Our 6.2 kg drone has no wheels and slides to a stop on grass, stubble and the odd stone. It touches down on a foam keel under its belly, and this part has to protect that keel.

Datum: the ground under the keel's centre. The keel's sole is 1.7 mm up, 167.6 mm long and 49.6 mm wide, with round ends. Its lower edge is rounded to 1.3 mm and its flanks lean outwards by 20 degrees. The fuselage's belly comes down to 7 mm above the ground around it. A camera port begins 103 mm behind the centre and must stay open.

For a hard landing count on 9 g, about 550 N, downwards, plus the scraping. Number a year: 2,000.

Foam would wear through on stones, so the keel gets a closed shoe. It is injection-moulded in ASA, which stands the sun, with a 1.6 mm wall.

The shoe follows the keel with 0.1 mm left for glue, so the whole sole bears. Its flat part is some 7,400 mm², over which 550 N make only 0.07 MPa in the foam. A pair of narrow runners would weigh less but would press into it.

The sole measures 170 × 52 mm before its edge is rounded to 3 mm, so that it rides over stubble and does not dig in. The flanks keep the keel's 20 degrees, which also frees the part from its tool. They end 6.5 mm up, 0.5 mm short of the belly. At its rim the shoe is 175 mm long, so its heel stays 16 mm ahead of the camera port.

CAD program (FreeCAD, mm):

```python
"""Belly skid. The shoe that the aircraft lands on; its whole sole bears on the keel."""

import math
import FreeCAD as App
import Part
from FreeCAD import Vector

WALL = 1.6
SKID_H = 6.5
SKID_SOLE = (170, 52)
SKID_FLARE = 20
SKID_R = 3


def slot(length, width, z):
    """A slot's outline at height z, its length along y."""
    r = width / 2
    y = length / 2 - r
    up = Vector(0, 0, 1)
    return Part.Wire([
        Part.makeLine(Vector(r, -y, z), Vector(r, y, z)),
        Part.makeCircle(r, Vector(0, y, z), up, 0, 180),
        Part.makeLine(Vector(-r, y, z), Vector(-r, -y, z)),
        Part.makeCircle(r, Vector(0, -y, z), up, 180, 360),
    ])


def skid_body(inset, top):
    """The skid's outside (inset 0) or its inside (inset by the wall)."""
    outlines = []
    for z in (inset, top):
        grow = z * math.tan(math.radians(SKID_FLARE)) - inset / math.cos(math.radians(SKID_FLARE))
        outlines.append(slot(*(size + 2 * grow for size in SKID_SOLE), z))
    body = Part.makeLoft(outlines, True, True)
    sole_edges = [e for e in body.Edges if abs(e.CenterOfMass.z - inset) < 0.01]
    return body.makeFillet(SKID_R - inset, sole_edges)


skid = skid_body(0, SKID_H).cut(skid_body(WALL, SKID_H + 1))

result = skid
Part.show(result)
```
